Three vertical 12 mm rods guide a robot's lift carriage. They hang from a plate and slide in fixed bushes; this part joins their lower ends.

Requirements, from the carriage's axis:

- Rod centres at radius 56 mm, 120 degrees apart. Each rod ends square, with an M5 thread for a button-head screw, head 9.5 mm across.
- The rods must be able to settle in their bushes before they are tightened.
- A 12 mm lead screw runs down the axis and passes through.
- At the top of the travel one side meets a switch roller and a flat stop. The stop covers 24 to 35 mm from the axis, centred 21 mm from the middle of that side.
- The stop may push down with 100 N if the switch fails.
- Dry room, ten a year.

Only the three rod ends and the side that meets the stop need metal, so the part is an open triangle. It is laser-cut from 3 mm S235 and powder coated, with no bends.

The bars are 8 mm wide and lie 27 to 35 mm from the axis, under the stop. With 100 N at 21 mm from the middle of a 97 mm span, and the ends taken as free to tilt, the moment is 100 × 27.5 × 69.5 / 97 = 1,970 N mm. Over 12 mm³ that is 164 MPa, below the 235 MPa yield. A 2 mm sheet would see 370 MPa and bend.

The holes are 6.6 mm for M5 screws. That gives each rod 0.8 mm to settle either way before its screw is tightened. The corners are rounded at 7 mm about the holes, so the screw heads sit fully on metal. The open middle clears the lead screw.

The part in build123d (millimetres):

```python
"""Tie frame."""

import math
from build123d import *

ROD_R = 56
ROD_HOLE = 6.6  # wide holes for the rods' screws: each rod is tightened where its bush holds it
TIE_BAR, TIE_PAD_R, TIE_INNER_R = 8, 7, 6
PLATE_T = 3


def sin(angle):
    return math.sin(math.radians(angle))


def cos(angle):
    return math.cos(math.radians(angle))


def polar(radius, angle, side=0):
    return radius * cos(angle) - side * sin(angle), radius * sin(angle) + side * cos(angle)


def circle_of(diameter, count, start=0, about=(0, 0)):
    return [(about[0] + x, about[1] + y) for x, y in (polar(diameter / 2, start + 360 * k / count) for k in range(count))]


HOUSING_RODS = circle_of(2 * ROD_R, 3)


def tie_outline():
    edge = ROD_R / 2 + TIE_PAD_R
    with BuildSketch() as window:
        RegularPolygon(2 * (edge - TIE_BAR), 3)
        fillet(window.vertices(), TIE_INNER_R)
    with BuildSketch() as outline:
        RegularPolygon(2 * edge, 3)
        fillet(outline.vertices(), TIE_PAD_R)
        add(window.sketch, mode=Mode.SUBTRACT)
        with Locations(*HOUSING_RODS):
            Circle(ROD_HOLE / 2, mode=Mode.SUBTRACT)
    return outline.sketch


with BuildPart() as frame:
    extrude(tie_outline(), PLATE_T)

result = frame.part
```
